In each spring strut of our walking robot a 12 mm rod slides to and fro through a swivelling metal block, up to about 13 mm one way and 9 mm the other. I need the guide between them.

The block is 18 mm thick, with a 15 mm bore right through, chamfered 0.5 mm at the mouth, and flat faces 24 mm wide. A coil spring round the rod pushes towards one face with up to 800 N. It is 24 mm outside and 16 or 17 mm inside, and must stay clear of the rod. Nobody will grease the strut, and it should come apart without a press. Rods are steel or aluminium. We build four struts a year.

With no grease and perhaps an aluminium rod, I choose acetal, turned and reamed from bar. The bore is 12.1 mm, 0.1 over the rod.

The spring can hold the guide in place, so it needs no press fit. The body is 14.97 mm and slips into the block. A 24 mm collar, 2 mm thick, lies on the block's face with the spring standing on it. The 800 N spreads over the ring between 16 and 24 mm, about 250 mm², which is 3.2 MPa and light for acetal. The body is 17 mm long in an 18 mm block, so the collar always seats first and the far end never sticks out.

Beyond the collar a 15 mm spigot stands 4 mm into the spring. It centres the coil off the rod and lengthens the guide to 23 mm overall. The wall is only 1.4 mm, but the block backs it over most of its length.

The part in OpenSCAD (millimetres):

```openscad
// Guide bush. A spring stands on its collar and keeps it in the trunnion.

$fn = 96;

FIT = 0.03;
LEAD_IN = 0.5;
SPRING_OD = 24;
GUIDE_BORE = 12.1;
GUIDE_OD = 15;
GUIDE_L = 17;
GUIDE_COLLAR = 2;
GUIDE_SPIGOT = 4;
SEAT_SPIGOT_D = 15;

// Half profile as (radius, z) points
GUIDE_BUSH = [
    [GUIDE_BORE / 2, -GUIDE_L],
    [(GUIDE_OD - FIT) / 2 - LEAD_IN, -GUIDE_L],
    [(GUIDE_OD - FIT) / 2, -GUIDE_L + LEAD_IN],
    [(GUIDE_OD - FIT) / 2, 0],
    [SPRING_OD / 2, 0],
    [SPRING_OD / 2, GUIDE_COLLAR],
    [SEAT_SPIGOT_D / 2, GUIDE_COLLAR],
    [SEAT_SPIGOT_D / 2, GUIDE_COLLAR + GUIDE_SPIGOT - LEAD_IN],
    [SEAT_SPIGOT_D / 2 - LEAD_IN, GUIDE_COLLAR + GUIDE_SPIGOT],
    [GUIDE_BORE / 2, GUIDE_COLLAR + GUIDE_SPIGOT]
];

module bush() {
    rotate_extrude()
        polygon(GUIDE_BUSH);
}

bush();
```
